Sky light must not reach a telescope's sensor directly, past the edge of its small mirror. Measure along the optical axis from the seat of the part wanted here. The hood's opening, radius 128, lies 405 mm in front. Behind the seat, at 193 mm, is the mouth of the tube that leads to the sensor, radius 34. Light coming from the main mirror fills a cone that must stay free: radius 41 at the seat, growing by 0.24 for each millimetre backwards. The small mirror, 96 mm across, sits behind the seat on a 16 mm pilot and three M4 screws on radius 20, which clamp this part under it. Whatever it shades of the 250 mm aperture is lost. One for each of 12 telescopes a year.

I put a cup round the mirror, open to the rear. Its bore is 114 mm and its length 63. At the rim the light cone has a radius of 41 + 0.24 x 63 = 56, inside the bore's 57.

The steepest sky ray enters at the hood's edge and grazes the rim at radius 58.5. It drops 69.5 mm in 468, so 130 mm further on it is still at radius 39 and misses the 34 mm mouth. A cup only 25 mm long would let it in.

The wall is 1.5 mm, because each millimetre of radius costs light; the cup shades (58.5 / 125)² = 22%. The floor, also 1.5 mm, has a 16.2 hole for the pilot and three of 4.5 for the screws. It is bored and turned from 6061 in one chucking from the open side, finished at the back in soft jaws, and anodised black against glints.

CAD program (OpenSCAD, mm):

```openscad
// A cup round the small mirror; with the tube that leads to the sensor it keeps direct sky light out. The seat is at z = 0, and z runs backwards

$fn = 96;

CLEAR_M4 = 4.5;  // clearance hole
M2_PILOT = 16;
M2_BOLT_R = 20;
CUP_BORE = 114;
CUP_WALL = 1.5;
CUP_L = 63;
BARREL_BOLTS = [0, 120, 240];
CHAMFER = 0.4;
eps = 0.01;

// Holes through the seat, at clock angles counted from +y towards -x
module bolt_holes() {
    for (a = BARREL_BOLTS)
        rotate([0, 0, a])
            translate([0, M2_BOLT_R, -eps])
                cylinder(d = CLEAR_M4, h = CUP_WALL + 2 * eps);
}

module secondary_baffle() {
    r = CUP_BORE / 2;
    pilot = M2_PILOT / 2 + 0.1;
    difference() {
        rotate_extrude($fn = 360)
            polygon([
                [pilot, 0],
                [r + CUP_WALL - CHAMFER, 0],
                [r + CUP_WALL, CHAMFER],
                [r + CUP_WALL, CUP_L],
                [r, CUP_L],
                [r, CUP_WALL],
                [pilot, CUP_WALL]
            ]);
        bolt_holes();
    }
}

secondary_baffle();
```
